- What it does: stiffens the top edge of a vehicle's sheet shell, and gives the deck a seat and threads round its edge.
- Datum: centre of the vehicle in plan; x lengthwise, y across.
- Shell: 1.5 steel, inside 777 x 537 with corner radius 53.5, in two halves that meet at x 0.
- Deck: lies on top, held by countersunk M4 screws at (0,±258), (±185,±258), (±365.4,±245.4), (±378,±103).
- Frame: the shell hangs from this edge on four ears at x ±362 to ±371, y ±160. A frame plate at the same level reaches x ±362 and y ±198.
- Load: the shell, about 4 kg, with its fittings.
- Annual need: 200 vehicles' worth; say how many pieces each takes.

A closed ring would waste the sheet inside it, so the rim is two identical U-shaped halves, which nest when cut: 400 a year. They part at y 0, at the middle of the vehicle's ends, while the shell parts at x 0. Each half therefore bridges a seam of the shell and holds it in line for welding. The halves stop 0.4 mm short of the middle, so they never foul each other.

The strip is 22 mm wide. That reaches x 366.5, which laps the ears by 4.5 mm and stays clear of the frame plate by as much.

It is 4 mm S235, cut by laser. That gives each of the seven M4 threads nearly six turns, so the deck needs no loose nuts. The outer edge follows the shell's inside exactly, corners included. Threads are tapped and paint is applied after welding.

The part in build123d (millimetres):

```python
"""Rim."""

from math import cos, radians
from build123d import *

FRONT, REAR = ENDS = (-1, 1)
SLOT_PLAY = 0.4  # each half stops this far short of the middle, y 0
LENGTH, WIDTH, CORNER_R = 780, 540, 55
SHELL_T = 1.5
END_X, SIDE_Y = LENGTH / 2, WIDTH / 2
INNER_X, INNER_Y, INNER_R = END_X - SHELL_T, SIDE_Y - SHELL_T, CORNER_R - SHELL_T
CORNER_X, CORNER_Y = END_X - CORNER_R, SIDE_Y - CORNER_R
RIM_T, RIM_W, RIM_SCREW_IN = 4, 22, 12
RIM_DIAGONAL = (CORNER_R - RIM_SCREW_IN) * cos(radians(45))
HALF_RIM_SCREWS = [
    *[(x, SIDE_Y - RIM_SCREW_IN) for x in (-185, 0, 185)],
    *[(end * (CORNER_X + RIM_DIAGONAL), CORNER_Y + RIM_DIAGONAL) for end in ENDS],
    *[(end * (END_X - RIM_SCREW_IN), 103) for end in ENDS],
]
CUT = Mode.SUBTRACT


def span(x0, x1, y0, y1, radius=0, mode=Mode.ADD):
    """A rectangle by its edges."""
    with Locations(((x0 + x1) / 2, (y0 + y1) / 2)):
        if radius:
            RectangleRounded(abs(x1 - x0), abs(y1 - y0), radius, mode=mode)
        else:
            Rectangle(abs(x1 - x0), abs(y1 - y0), mode=mode)


def circles(points, d, mode=CUT):
    with Locations(*points):
        Circle(d / 2, mode=mode)


with BuildPart() as rim:
    with BuildSketch():
        RectangleRounded(2 * INNER_X, 2 * INNER_Y, INNER_R)
        RectangleRounded(2 * (INNER_X - RIM_W), 2 * (INNER_Y - RIM_W), INNER_R - RIM_W, mode=CUT)
        span(-LENGTH, LENGTH, -WIDTH, SLOT_PLAY, mode=CUT)
        circles(HALF_RIM_SCREWS, 4)
    extrude(amount=RIM_T)

result = rim.part
```
